A 1.6 kg engine group stands on two beams, and this part joins the beams to four rubber isolators on an aircraft's firewall. From the crankshaft's axis, x sideways and z up, the isolators' M5 studs are at x = ±36, z = 20 and -31; each beam is 15 mm wide, centred at x = ±34 from z = -4 to -24, with M4 screws at z = -9 and -19; two M4 limiter screws come from the firewall at x = ±14, z = -31, and the throttle rod passes at x = -17, z = 20. The worst load is a landing on the aircraft's back at 50 g, 790 N upward about 100 mm ahead of the part, besides 60 N of thrust and constant vibration; 40 are needed a year.

The landing case gives 790 × 0.1 = 79 N m, which the 51 mm between isolator rows turns into about 775 N at each of four points. I use 6 mm 6061-T6, laser-cut, with the holes drilled in a jig and the plate anodised.

The plate is 92 × 71 mm, enough to surround every screw. A window of 50 × 44 mm passes the throttle rod and saves weight. It leaves side strips 21 mm wide. Just above a beam, 775 N at 24 mm bends such a strip with 18.6 N m; over 21 × 6² / 6 = 126 mm³ that is 148 MPa, below the alloy's yield of about 240 MPa.

The landing load lifts the engine's nose and pulls the plate's lower edge forward. The limiters' M4 threads are tapped there, straight into the plate, so the screws can take that pull from the rubber.

The model, in OpenSCAD:

```openscad
// Engine back plate, drawn lying flat.
//
// From the crankshaft's axis, x is sideways and y is up (the brief's z); z runs aft from the face that the beams are screwed to.

$fn = 96;

eps = 0.01;
HANDS = [1, -1];
BACK_PLATE_T = 6;
ISOLATORS = [for (z = [20, -31], x = [36, -36]) [x, z]];
LIMITERS = [[14, -31], [-14, -31]];
BEAM_X = 34;
BEAM_SCREW_Z = [-9, -19];
BEAM_SCREWS = [for (hand = HANDS, z = BEAM_SCREW_Z) [hand * BEAM_X, z]];

// A rounded rectangle between two values on each axis of the sketch.
module field(xs, ys, radius) {
    translate([xs[0], ys[0]])
        offset(r = radius)
            translate([radius, radius])
                square([xs[1] - xs[0] - 2 * radius, ys[1] - ys[0] - 2 * radius]);
}

module holes(points, d) {
    for (p = points)
        translate([p[0], p[1], -eps])
            cylinder(h = BACK_PLATE_T + 2 * eps, d = d);
}

difference() {
    linear_extrude(BACK_PLATE_T)
        field([-46, 46], [-40, 31], 9);
    translate([0, 0, -eps])
        linear_extrude(BACK_PLATE_T + 2 * eps)
            field([-25, 25], [-18, 26], 4);
    holes(ISOLATORS, 5.5);
    holes(BEAM_SCREWS, 4.5);
    holes(LIMITERS, 4);  // M4
}
```
